Behind the controls of a machine cabinet, one member ties the two rear legs together at the top. The board with the electrical units hangs from it.
- Legs: 50 mm square, 580 mm apart between their facing sides.
- The deck plate rests on the top face, 765 mm above the floor; a 1.5 mm back panel ends at the underside, at 715 mm.
- Two lugs for the deck's screws, 4 mm thick, meet the inner face at the top, 200 mm each side of the middle.
- The 2 mm control board lies against the inner face. Its upper holes, 4.8 mm in diameter, are 160 mm each side of the middle and 738 mm above the floor. The board weighs about 10 kg when fitted out.
- Load from the deck: 400 N at mid-span.
- 30 a year, indoors.

The gap between the legs fixes the length, 580 mm, and the deck and back panel fix the height, 50 mm. A 50 mm square S235 tube with a 2 mm wall fills that space and lies flush with the legs. At mid-span 400 N gives 400 x 580 / 4 = 58 N m, about 10 MPa.

The board needs two fixings that can be reached only from inside the cabinet. A nut inside a closed tube cannot be held, so 4.2 mm tapping screws cut their own thread in the wall. Two 3.3 mm pilot holes, 160 mm each side of the middle and 2 mm below the tube's centreline, go through the inner wall only, and the back stays whole.

The tube is sawn and drilled in a jig before welding, then coated with the frame.

The model, in CadQuery:

```python
"""Rear rail."""

import cadquery as cq

DECK = 780  # top of the plate
PLATE_T = 15
CAB_W = 680
CAB_TOP = DECK - PLATE_T
TUBE, TUBE_WALL, TUBE_R = 50, 2, 4
OPEN_W = CAB_W - 2 * TUBE
SILL_TOP = 235
OPEN_H = CAB_TOP - TUBE - SILL_TOP
PANEL_Z = SILL_TOP + OPEN_H / 2
BACK_SCREWS = [(x, z) for x in (-160, 160) for z in (215, 738)]
TAPPING_PILOT = 3.3


def square_tube(w, h, wall, r, length):
    """Tube along x about the origin, w along y and h along z."""
    bore = cq.Workplane().box(length, w - 2 * wall, h - 2 * wall).edges("|X").fillet(r - wall)
    return cq.Workplane().box(length, w, h).edges("|X").fillet(r).cut(bore)


def make_rear_rail():
    pilots = (
        cq.Workplane("XZ", origin=(0, -TUBE / 2, 0))
        .pushPoints([(x, z - CAB_TOP + TUBE / 2) for x, z in BACK_SCREWS if z > PANEL_Z])
        .circle(TAPPING_PILOT / 2)
        .extrude(-TUBE_WALL)
    )
    return square_tube(TUBE, TUBE, TUBE_WALL, TUBE_R, OPEN_W).cut(pilots)


result = make_rear_rail()
```
